- The right-hand part of a seat's cloth backrest, between a mesh centre and the frame.
- Datum: the seat's middle at the hinge axis; z runs up the back.
- Frame: a 19 mm leg at x = 241, bending 54 degrees rearward from z = 307 at 38 mm radius. A top bar follows 79 mm beyond the bend, joined to the leg by a corner of 50 mm radius.
- Sleeves round leg and bar each end in two layers that are sewn over this part, 44 to 54 mm from the tube's axis. The leg's sleeve is open for the armrest from z = 147 to 175 and ends 11 mm beyond the bend; the top bar's sleeve ends at x = 183.
- The armrest's rivet, at z = 157, is clinched on the leg's inner side and stands 1.5 mm proud of it.
- The mesh's visible edge runs from x = 143 at z = 31 through 129 at 170 and 95 at 310 to about 80 at the top. The mesh continues 10 mm over this part's front face for the seam.
- A binding closes the lower edge at z = 31.
- A 25 mm carrying strap is sewn on at x = 213, near the bottom.
- Shares a 400 N push. Outdoors. 60,000 a year.

The back bends in one direction only, so this can be a flat piece of polyester, 0.5 mm thick, cut with a steel-rule die and laid round the curve in sewing.

Its inner edge follows the mesh's line, and the mesh's extra 10 mm makes the seam. The outer edge is at x = 229. That is well past the sleeve's seam and 2.5 mm short of the leg, so the strap, which reaches x = 225.5, has cloth behind its full width. At the armrest's rivet only 1 mm is left, so the cloth's loose edge is held aside there while the rivet is set.

The piece starts at z = 32, inside the fold of the binding, and is about 355 mm long measured round the bend. It ends 34 mm from the top bar's axis, 10 mm beyond the top sleeve's seam. The upper outer corner is notched out, because a square corner would run on to the frame's 50 mm bend.

The model, in FreeCAD:

```python
"""Right back panel."""

from math import cos, radians, sin, tan
import FreeCAD as App
import Part
from FreeCAD import Vector

TUBE, BEND_R = 19, 38
LEG = 326
SWEEP = 54
SWEEP_LENGTH = 98
CLOTH = 0.5
LAP = 10
SLEEVE_WIDTH = 54
HEM = 31
SHOULDER = 11
TOP_SLEEVE_X = 183
PANEL_X = 229
MESH_EDGE = ((143, HEM), (139, 100), (129, 170), (113, 245), (95, 310), (85, 340), (80, 375))
SWEEP_FROM = LEG - BEND_R * tan(radians(SWEEP / 2))


def on_sweep(angle, out=0, along=0):
    """The (y, z) place on the back leg's centre line, that far round its rearward bend,
    moved out from the bend's centre and along the leg."""
    a = radians(angle)
    r = BEND_R + out
    return (-BEND_R + r * cos(a) - along * sin(a), SWEEP_FROM + r * sin(a) + along * cos(a))


def back_cloth(end):
    """Right half of the cloth across the back frame, on its centre line, up to end short of the top bar."""
    t = CLOTH / 2
    rise = SWEEP_LENGTH - (LEG - SWEEP_FROM) - end
    front = [Vector(0, *on_sweep(a, t)) for a in (0, SWEEP / 2, SWEEP)]
    back = [Vector(0, *on_sweep(a, -t)) for a in (SWEEP, SWEEP / 2, 0)]
    profile = Part.Wire([
        Part.makePolygon([Vector(0, t, HEM + 1), front[0]]),
        Part.Arc(*front).toShape(),
        Part.makePolygon([
            front[-1],
            Vector(0, *on_sweep(SWEEP, t, rise)),
            Vector(0, *on_sweep(SWEEP, -t, rise)),
            back[0],
        ]),
        Part.Arc(*back).toShape(),
        Part.makePolygon([back[-1], Vector(0, -t, HEM + 1), Vector(0, t, HEM + 1)]),
    ])
    return Part.Face(profile).extrude(Vector(PANEL_X, 0, 0))


# the mesh panel's outline, right of the middle
edge_points = [Vector(x, 0, z) for x, z in MESH_EDGE]
mesh_edge = Part.BSplineCurve()
mesh_edge.interpolate(edge_points)
mesh_face = Part.Face(Part.Wire([
    mesh_edge.toShape(),
    Part.makePolygon([
        edge_points[-1],
        Vector(0, 0, MESH_EDGE[-1][1]),
        Vector(0, 0, HEM),
        edge_points[0],
    ]),
]))
mesh = mesh_face.extrude(Vector(0, -SWEEP_LENGTH, 0)).fuse(
    mesh_face.extrude(Vector(0, SWEEP_LENGTH, 0))
)

# cut away at the frame's corner
corner_points = [
    Vector(x, *on_sweep(SWEEP, -TUBE, along))
    for x, along in (
        (PANEL_X + 1, SHOULDER - 1),
        (PANEL_X + 1, 60),
        (TOP_SLEEVE_X - 1, 60),
        (TOP_SLEEVE_X - 1, SHOULDER + 14),
        (TOP_SLEEVE_X + 14, SHOULDER - 1),
    )
]
corner = Part.Face(Part.makePolygon(corner_points + corner_points[:1])).extrude(
    Vector(0, cos(radians(SWEEP)), sin(radians(SWEEP))) * (2 * TUBE)
)

result = back_cloth(SLEEVE_WIDTH - 2 * LAP).cut(mesh).cut(corner)
Part.show(result)
```
